Two battery packs, together 4.7 kg, lie stacked in a drone's nose, 90 mm wide and 130 high from the floor, and must be kept from sliding forward at 3 g by something that one hand can remove without tools. It has 5 mm of length between the packs and a frame ahead of them, whose opening is 94 mm wide and reaches up from the floor; the 3 mm floor can be slotted, and a hatch closes 165 mm above it. The packs' leads, within 24 mm of the centreline and up to 110 mm above the floor, run forward through this place and stay on the packs, and 150 are needed a year.

The leads can't be threaded through a hole each time, so the gate is an arch that drops over them, open at the bottom, 56 mm wide and 122 high.

It is 110 mm wide, so it laps the frame by 8 mm on each side of the 94 mm opening, and the frame takes the push. At 3 g that is 138 N, or 69 N a side. With a lever of about 14 mm to the frame, each leg sees some 1,000 N mm, and at worst the bridge over the arch carries all of it from leg to leg. The finger hole leaves 20 mm of height there: 1,000 / (20 x 4² / 6) = 19 MPa in 4 mm plywood. Birch plywood bears about 60 along its face grain but far less across it, so the face grain must run across the gate, from leg to leg.

Two tongues, 14 by 10 mm with chamfered tips, find slots in the floor and hold the feet. A grip with a 30 by 16 mm finger hole rises to 158 mm. The closed hatch lets the gate lift only about 7 mm, less than the tongues' length, so it can't climb out and needs no catch.

It is one flat outline, laser-cut and varnished.

The part in CadQuery (millimetres):

```python
"""Battery gate. Drops over the packs' leads, between them and the nose frame; the shut hatch keeps its tongues in the floor. Drawn flat: x runs across and y up, and the floor's upper face is at y = -78."""

import cadquery as cq

FRAME_PLY = 4
FLOOR_Z = -78
GATE_HALF, GATE_TOP, GATE_ARCH, GATE_HANDLE, GATE_TONGUE, GATE_TONGUE_X = 55, 62, (56, 44), (44, 80), (14, 10), 41  # arch and handle: width and top


def both_sides(x, y):
    return [(x, y), (-x, y)]


def standing(wide, top):
    return cq.Workplane("XY", origin=(0, FLOOR_Z, 0)).box(
        wide, top - FLOOR_Z, FRAME_PLY, centered=(True, False, False)
    )


gate = (
    standing(2 * GATE_HALF, GATE_TOP)
    .union(standing(*GATE_HANDLE))
    .cut(standing(*GATE_ARCH))
    .edges("|Z")
    .filter(lambda e: e.Center().y > 0)
    .fillet(6)
)

tongues = (
    cq.Workplane("XY")
    .pushPoints(both_sides(GATE_TONGUE_X, FLOOR_Z - GATE_TONGUE[1]))
    .box(*GATE_TONGUE, FRAME_PLY, centered=(True, False, False))
)
gate = gate.union(tongues).edges("|Z and <Y").chamfer(2)

cutout = (
    cq.Workplane("XY", origin=(0, GATE_HANDLE[1] - 15, 0))
    .rect(GATE_HANDLE[0] - 14, 16)
    .extrude(FRAME_PLY)
    .edges("|Z")
    .fillet(6)
)

result = gate.cut(cutout)
```
